Each precision coil in a resistance box is wound on a carrier that slides over an M4 brass rod hanging from the panel, clamped between a 9 mm washer above and an M4 nut, 7 mm across flats, below. From that washer down, 75 mm of rod is free, of which the nut takes 3.2 mm and the tip needs 4 mm for soldering; the next carriers are on axes 18.8 mm away, and the case wall is 12 mm from the axis with 4 mm to stay clear. The carrier takes anything from 2.9 m of 0.4 mm wire to 46 m of 0.05 mm wire, doubled and wound as a pair, at 0.25 W and under 20 K rise, and must anchor both ends so that the 0.8 mm copper links to the rod tips never pull on them. The yearly need is 3,600, with no budget for a mould.

With no mould to pay for, the carrier is turned and drilled from phenolic laminate rod, which insulates the coil from the brass.

It is 65 mm long, within the 67.8 mm free. The 9 mm core has 54 mm between its flanges. A winding 49 mm long and 10.4 mm across has 1,600 mm² of surface, so it rises about 0.25/(0.0016 × 10) = 15.6 K.

The 15 mm flanges leave 3.8 mm to the next carrier and 4.5 mm to the case. The bore is 4.5 mm, an easy slide over the rod.

Two 0.95 mm holes in the lower flange take pressed 1 mm solder pins. Fine wire ends on one side of the flange and the link on the other. Below it, a hub 7.5 mm across and 5 mm long holds the nut and its spanner away from the pins.

CAD program (FreeCAD, mm):

```python
"""Bobbin."""

import FreeCAD as App
import Part
from FreeCAD import Vector

M4_HOLE = 4.5
BOBBIN_L, BOBBIN_D, BOBBIN_CORE, FLANGE_T = 65, 15, 9, 3
HUB_D, HUB_L = 7.5, 5  # keeps the nut and its spanner clear of the pins
PIN_HOLE = 0.95
PIN_R = 5.6
COIL_PINS = [(0, side * PIN_R) for side in (-1, 1)]

hub = Part.makeCylinder(HUB_D / 2, BOBBIN_L)
core = Part.makeCylinder(BOBBIN_CORE / 2, BOBBIN_L - HUB_L, Vector(0, 0, HUB_L))
flanges = [
    Part.makeCylinder(BOBBIN_D / 2, FLANGE_T, Vector(0, 0, z))
    for z in (HUB_L, BOBBIN_L - FLANGE_T)
]
bobbin = hub.multiFuse([core] + flanges).removeSplitter()

bobbin = bobbin.cut(Part.makeCylinder(M4_HOLE / 2, BOBBIN_L))

pin_holes = [
    Part.makeCylinder(PIN_HOLE / 2, HUB_L + FLANGE_T, Vector(x, y, 0))
    for x, y in COIL_PINS
]
result = bobbin.cut(pin_holes).removeSplitter()
Part.show(result)
```
